Molten solder blown off a soldering robot's tip has to be caught in a liner that the operator lifts out and empties. It stands loose in a steel box, 77 mm wide inside and 73.5 mm deep, with 43.5 mm between the box's front wall and an upright baffle behind. Measured from the inside front wall and floor, the tip is 17.5 mm back and 53 mm up; an air jet strikes it from behind, 42° from the upright. The iron comes down upright; at the rim its tip is 7 mm thick, and a 12 mm nose starts there. The jet's nozzle ends just above the rim, 37 mm behind the front wall and 22 mm to the right of the middle. The air must escape through slots in the baffle that start 30 mm above the floor. Drops may be at 460 °C; 200 a year.

The jet comes from behind, so the drops fly forward and down. Beyond the tip it falls about 20 mm before it meets the front, roughly 33 mm above the floor. The front and side walls therefore rise the full 73.5 mm to the box's rim.

The back wall is only 20 mm high. That keeps it below the baffle's slots, and the air turns back over it while the heavy drops stay in front.

A 6 mm lip folded inward along the front turns splashes back and gives a finger something to lift. At 75 × 35 mm the tray has 1 mm of play at left and right. Its walls alone leave 8.5 mm fore and aft, which is too much: with the tray slid right back, the lip's edge would stand 8.5 + 6 = 14.5 mm from the box's front wall, but the tip takes up the room from 14 mm on and its nose from 11.5 mm, so the iron could strike the lip. The back wall therefore has a tab folded outward from the top edge, 30 mm wide in the middle and 7.5 mm long. That leaves 1 mm of play: slid right back, the lip's edge stands 1 + 6 = 7 mm from the front wall, 4.5 mm clear of the nose. The tab still lifts out past the nozzle. A slit at each of its ends, 0.5 mm wide and 3 mm deep, lets it fold without tearing the wall.

I use 1 mm stainless sheet, laser-cut and folded from one blank. It needs no coating that hot solder could burn. Folding leaves the corners open for 3 mm above the floor, where the bends meet. Each hole is 2.25 mm square in plan and would let drops of about 1.5 mm out into the box, so all four are TIG-welded shut. The welds stay 0.5 mm inside the tray's outer faces, so that they clear the bends of the box. Above them a 0.5 mm slit runs up each corner, so very fine dross can still sift through.

The model, in CadQuery:

```python
"""Dross tray, about the middle of its underside; the front wall is at -y."""

import cadquery as cq

BOTH = (-1, 1)


def about(middle, size):
    return middle - size / 2, middle + size / 2


SHEET = 1.5
BOX = (80, 144, 75)
DROSS_TRAY = (75, 35, BOX[2] - SHEET)
TRAY_T = 1
TRAY_BACK = 20
TRAY_LIP = 6
TRAY_TAB = (30, 7.5)  # keeps the tray forward, so that the iron clears the lip


def block(x, y, z):
    """A block between three pairs of faces."""
    corner = (min(x), min(y), min(z))
    size = [abs(b - a) for a, b in (x, y, z)]
    return cq.Workplane("XY", origin=corner).box(*size, centered=False)


(width, length, height), t = DROSS_TRAY, TRAY_T
x, y = width / 2, length / 2

# The floor with the side walls
span = about(0, length - 4 * t - 0.5)
sides = (
    block((-x, x), span, (0, height))
    .edges("|Y and <Z")
    .fillet(2 * t)
    .cut(block((t - x, x - t), span, (t, height)).edges("|Y and <Z").fillet(t))
)

# The floor with the back, the front wall and its lip
span = about(0, width - 4 * t - 0.5)
front = (
    block(span, (-y, y), (0, height))
    .edges("|X")
    .fillet(2 * t)
    .cut(block(span, (t - y, y - t), (t, height - t)).edges("|X").fillet(t))
    .cut(block(span, (TRAY_LIP - y, y), (TRAY_BACK, height)))
)

result = (
    sides.union(front)
    # the walls close the corners above the bends, but for slits of 0.5
    .union(block((-x, x), (-y, t - y), (3 * t, height - 3 * t)))
    .union(block((-x, x), (y - t, y), (3 * t, TRAY_BACK)))
)

# The tab, between slits of 0.5 that free its bend
result = result.cut(block(about(0, TRAY_TAB[0] + 1), (y - 2 * t, y + t), (TRAY_BACK - 3 * t, TRAY_BACK + t)))
tab = (
    cq.Workplane("YZ")
    .moveTo(y, TRAY_BACK - 4 * t)
    .lineTo(y, TRAY_BACK - 2 * t)
    .tangentArcPoint((y + t, TRAY_BACK - t), relative=False)
    .lineTo(y + TRAY_TAB[1], TRAY_BACK - t)
    .lineTo(y + TRAY_TAB[1], TRAY_BACK)
    .lineTo(y + t, TRAY_BACK)
    .tangentArcPoint((y - t, TRAY_BACK - 2 * t), relative=False)
    .lineTo(y - t, TRAY_BACK - 4 * t)
    .close()
    .extrude(TRAY_TAB[0] / 2, both=True)
)
result = result.union(tab)

for s in BOTH:
    result = result.union(block((s * x, s * (x - t)), about(0, length - 2 * t - 1), (3 * t, height)))
    for end in BOTH:  # TIG welds close the holes where the bends meet
        result = result.union(
            block((s * (x - t / 2), s * (x - 2.5 * t)), (end * (y - t / 2), end * (y - 2.5 * t)), (t / 2, 3 * t))
        )
```
